Steel bands run across the yokes of an indoor transformer and draw the core sheets together. At its rear end each band finishes in an M16 stud, which needs an anchorage on the flat flange of a steel clamp, with the stud's axis parallel to the flange and 22.5 mm from it. The stud pulls with 5 kN through a 30 mm washer, and this joint must also earth the band. The coils, whose resin surface counts as live, come as near as 75 mm to the flange; 2400 anchorages are needed a year.

The stud pulls 22.5 mm away from the flange, so the anchorage is a short bracket in bending. A flat lug laser-cut from 12 mm S235 and welded on edge to the clamp is enough, and it needs no bending or machining.

The thickness follows from the foot, which is 38 mm wide: 5000 x 22.5/(38 x 12²/6) = 123 MPa. In 8 mm plate the same sum gives 278 MPa, above the steel's yield of 235 MPa.

The head is round with a 19 mm radius, so the 30 mm washer sits fully on it with 4 mm to spare. The lug then ends 41.5 mm from the flange and stays at least 33.5 mm short of the level where the coils begin. The 17.5 mm hole lets the stud pass with 1.5 mm of play.

The lug is painted except under the washer. There the face stays bare, because paint would cut the band off from earth.

The model, in FreeCAD:

```python
"""Band earthing lug. Its face is left bare under the washer, so that each band is earthed at its rear end."""

import FreeCAD as App
import Part
from FreeCAD import Vector

CLEAR = {4: 4.5, 8: 9, 10: 11, 12: 13.5, 16: 17.5}
CHANNEL_H = 140
CORE_W = 170
BAND_T = 3
BAND_LINER_T = 6
BAND_Z = CORE_W / 2 + BAND_LINER_T + BAND_T / 2  # from the yoke's axis
STUD_D = 16
LUG_R = 19
LUG_T = 12


def lug(foot, eye_height, radius, hole, thickness):
    """A plate with a round head about the origin, and its foot toward -y."""
    sides = Part.makePolygon([
        Vector(-radius, 0, 0),
        Vector(-foot / 2, -eye_height, 0),
        Vector(foot / 2, -eye_height, 0),
        Vector(radius, 0, 0),
    ])
    head = Part.Arc(Vector(radius, 0, 0), Vector(0, radius, 0), Vector(-radius, 0, 0)).toShape()
    plate = Part.Face(Part.Wire(sides.Edges + [head])).extrude(Vector(0, 0, thickness))
    return plate.cut(Part.makeCylinder(hole / 2, thickness))


hole = CLEAR[STUD_D]

result = lug(2 * LUG_R, BAND_Z - CHANNEL_H / 2, LUG_R, hole, LUG_T)
Part.show(result)
```
